A welded vehicle chassis has two parallel steel rails, each 30 mm high, with 450 mm between their inner sides. We need the piece that ties them together at one end.

Requirements:
- It stays within the rails' height, so that a flat equipment deck can lie on it and on the frame's other cross pieces alike.
- The deck is 290 mm wide and ends on this piece. It brings no screws here: a bead of sealant holds it, and wants a flat at least 20 mm wide.
- The overhung wheels try to roll the two rails toward each other. Count on a bending moment of 350 N m in the vertical plane, constant along the piece.
- Outdoor use, painted together with the frame.
- One per chassis, 40 a year.

The rails set the height at 30 mm, and the moment is the same all along, so a constant section suits it. I take 30 x 30 x 3 square tube in S235, sawn square to 450 mm and welded between the rails. Its section modulus is about 2,470 mm³, so 350 N m gives 142 MPa against a yield of 235, even if the posts nearby take none of it.

The corners are rounded by 4 mm, which leaves a 22 mm flat for the sealant bead. With no screws at this end of the deck, the tube stays free of holes. At 40 a year there is nothing to gain from any shaping beyond the two saw cuts.

CAD program (build123d, mm):

```python
"""End member. The cross member without holes; the upper deck's near end is bonded to it."""

from build123d import *

FRAME_W = 550
RAIL_W, TUBE = 50, 30
TUBE_R = 4
TUBE_WALL = 3
CROSS_L = FRAME_W - 2 * RAIL_W


def tube_section(w, h, wall=TUBE_WALL):
    with BuildSketch(Plane.YZ) as section:
        RectangleRounded(w, h, TUBE_R)
        if wall < TUBE_R:
            RectangleRounded(w - 2 * wall, h - 2 * wall, TUBE_R - wall, mode=Mode.SUBTRACT)
        else:
            Rectangle(w - 2 * wall, h - 2 * wall, mode=Mode.SUBTRACT)
    return section.sketch


with BuildPart() as member:
    extrude(tube_section(TUBE, TUBE), CROSS_L / 2, both=True)

result = member.part
```
